Thirteen power and earth wires of 1 to 1.5 mm² and two 5 mm encoder cables pass through the middle of a robot's forearm joint. The hollow input shaft round them spins at up to 3,130 rpm, while the wires themselves only twist by 150° each way. Something has to keep the two apart for the robot's life. It can be fixed to the joint's output, which turns slowly with the forearm: a flat face with a 45 mm opening and four M3 threads on a 52 mm circle. From that face the spinning parts reach 86 mm back, and their narrowest bore is 35 mm. On the forearm side there is an opening of 100 mm. Some grease may be about. We need 400 a year.

A tube that turns with the forearm never rubs on anything fast, provided it stays clear of the shaft. I make it 33 mm outside, which leaves 1 mm all round in the narrowest bore, and 27 inside, so the wires lie loosely and can twist one by one.

Acetal suits it, being slippery, unharmed by grease and kind to insulation. It is turned in two chuckings and the flange is drilled on the mill. A mould would pay only at far greater numbers.

The flange is 60 across and 4 thick, wide enough for M3 heads on the 52 mm circle. The tube runs 90 mm beyond the face, so it ends 4 mm past the last spinning part and no wire can touch an edge that turns. Both mouths have 0.8 mm chamfers, because that is where the wires bend and rub.

The part in CadQuery (millimetres):

```python
"""Cable sleeve. z = 0 is the flange's side under the screw heads; its other side, at z = 4, lies on the joint's face, and the tube runs back from there toward +z."""

import cadquery as cq

CLEARANCE = {3: 3.4, 4: 4.5, 5: 5.5, 6: 6.6, 8: 9, 10: 11, 12: 13.5}

flange_d, flange_thick = 60, 4
tube_d, bore_d, length = 33, 27, 94
edge = 0.8
bolt_circle, bolt_size = 52, 3

# flange
sleeve = cq.Workplane("XY").circle(flange_d / 2).extrude(flange_thick).faces("<Z or >Z").edges().chamfer(edge)

# tube
tube = (
    cq.Workplane("XY", origin=(0, 0, flange_thick))
    .circle(tube_d / 2)
    .extrude(length - flange_thick)
    .faces(">Z")
    .edges()
    .chamfer(edge)
)
sleeve = sleeve.union(tube)

# bore, with a chamfer at both mouths
sleeve = (
    sleeve.cut(cq.Workplane("XY").circle(bore_d / 2).extrude(length))
    .faces("<Z or >Z")
    .edges(cq.selectors.RadiusNthSelector(0))
    .chamfer(edge)
)

# clearance holes for the cap screws
holes = (
    cq.Workplane("XY")
    .polarArray(bolt_circle / 2, 45, 360, 4)
    .circle(CLEARANCE[bolt_size] / 2)
    .extrude(flange_thick)
)

result = sleeve.cut(holes)
```
